Each floor robot uses three of one shaft, two for its drive wheels and one for its brush roller, which makes 180,000 a year. Along the shaft, from the gearbox's motor face and positive towards its cover, there are a 6 mm bush from −3.5 to 6.5 mm, a gear hub with a hexagonal bore 4.95 mm across flats from 7 to 13.3, a 4 mm bush from 13.6 to 16.6 and a wall at 18.8. At the other end a plastic wheel hub is moulded round it from −18 to −4, or it enters the roller's square socket, 7.3 mm wide at −9.3 and 6.9 at its floor at −15.3; it carries 0.48 N·m and 20 N across the wheel at −9.5, and must not pull out.

Everything but the wheel or the roller has to slide on from the cover's end, so the shaft steps down that way: a square head, a 5.96 mm journal, a hexagon 5 mm across flats, and a 3.96 mm tip.

The head is 6.5 mm square with its corners trimmed to 8.9 mm. It drives the roller's socket, stops 0.3 mm short of its floor, and gives the moulded wheel flats to grip. The hexagon is a light press in the gear and needs no key. Taken as a 5 mm round bar it sees 16 × 480 / (π × 125) = 20 MPa. The 20 N acts 6 mm from the bush and bends the journal by only 6 MPa.

A groove 3.2 mm across at its floor, just past the outer bush, takes a clip that keeps the shaft in.

Such low stress allows soft cold-heading steel. The steps are extruded, the square trimmed and the groove rolled, with no turning, which matters at 180,000 a year. Nickel plating keeps rust away.

The model, in FreeCAD:

```python
"""Axle."""

import math

import FreeCAD as App
import Part
from FreeCAD import Vector


def polar(r, angle, z=0):
    return Vector(r * math.cos(math.radians(angle)), r * math.sin(math.radians(angle)), z)


AXLE_STEPS, AXLE_GROOVE = (-15, -5.2, 7, 13.4, 18.3), (16.75, 17.4)  # square head, journal, hexagon, tip
AXLE_SQUARE, AXLE_CORNERS, AXLE_D, GEAR_HEX, AXLE_TIP = 6.5, 8.9, 6, 5, 4
CLIP = (3.2, 7, 0.6)


def cylinder(d, z0, z1):
    return Part.makeCylinder(d / 2, z1 - z0, Vector(0, 0, z0))


def hexagon(across_flats, z0, z1):
    points = [polar(across_flats / math.sqrt(3), 60 * k, z0) for k in range(6)]
    face = Part.Face(Part.makePolygon(points + points[:1]))
    return face.extrude(Vector(0, 0, z1 - z0))


def headed_axle():
    start, journal, seat, tip, end = AXLE_STEPS
    corner = Vector(-AXLE_SQUARE / 2, -AXLE_SQUARE / 2, start)
    head = Part.makeBox(AXLE_SQUARE, AXLE_SQUARE, journal - start, corner)
    head = head.common(cylinder(AXLE_CORNERS, start, journal))
    axle = head.multiFuse([
        cylinder(AXLE_D - 0.04, journal, seat),
        hexagon(GEAR_HEX, seat, tip),
        cylinder(AXLE_TIP - 0.04, tip, end - 0.4),
        Part.makeCone(AXLE_TIP / 2 - 0.02, AXLE_TIP / 2 - 0.4, 0.4, Vector(0, 0, end - 0.4)),
    ])
    return axle.removeSplitter()


groove = cylinder(AXLE_D, *AXLE_GROOVE).cut(cylinder(CLIP[0], *AXLE_GROOVE))
axle = headed_axle().cut(groove)

result = axle.removeSplitter()
Part.show(result)
```
